In a pool cleaning robot, water is sucked through a slot in the tub's floor into a filter basket that hangs above it. The gap between them must be closed, or dirt gets round the filter.

Datum: the slot's centre on the tub floor.
- A collar round the slot, 241 x 25 mm with corners of 6.5 mm, stands 4 mm high.
- The basket's flat underside hangs 5.8 mm above the floor; this varies by about 1 mm either way. It is 322 mm long and reaches 21 mm to either side of the centre.
- Two screw heads, 6.7 mm across, hang from it on the long axis, 132.6 mm from the centre.
- The basket is lifted out and put back after every run. A lid holds it down, so the seal must yield easily.
- Chlorinated pool water; suction of a few kilopascals at most.
- 24,000 a year.

The seal has to follow a gap of 4.8 to 6.8 mm without lifting the basket, so it must be soft and much thicker than the gap's scatter. Open-cell foam does this; it fills with water, but only has to stop dirt and most of the flow.

At 8 mm thick it is squeezed by 2.2 mm at the nominal gap, and still by 1.2 mm at the widest. A solid rubber ring squeezed that far would push the basket up.

The window is the collar's own outline, 241 x 25 mm, so the collar places the ring. The band is 8 mm wide all round, which makes the outside 257 x 41 mm. That stays under the basket's 42 mm floor and ends 0.8 mm short of the screw heads.

It is a flat ring of one thickness, so a steel-rule die cuts it from self-adhesive sheet, and it is stuck to the tub's floor. The foam's grade must be checked for closing force and for life in chlorine.

CAD program (CadQuery, mm):

```python
"""Inlet seal."""

import cadquery as cq

INLET_L = 236
INLET_W = 20
INLET_WALL = 2.5
INLET_SEAL_T = 8
INLET_SEAL_W = 8


def inlet_seal_outline(grow):
    return INLET_L + 2 * (INLET_WALL + grow), INLET_W + 2 * (INLET_WALL + grow), 4 + INLET_WALL + grow


def rounded_block(length, width, radius):
    return (
        cq.Workplane("XY")
        .box(length, width, INLET_SEAL_T, centered=(True, True, False))
        .edges("|Z")
        .fillet(radius)
    )


def make_inlet_seal():
    """Soft open-cell foam between chassis and basket, which takes up the basket's scatter in height."""
    outer = rounded_block(*inlet_seal_outline(INLET_SEAL_W))
    inner = rounded_block(*inlet_seal_outline(0))
    return outer.cut(inner)


result = make_inlet_seal()
```
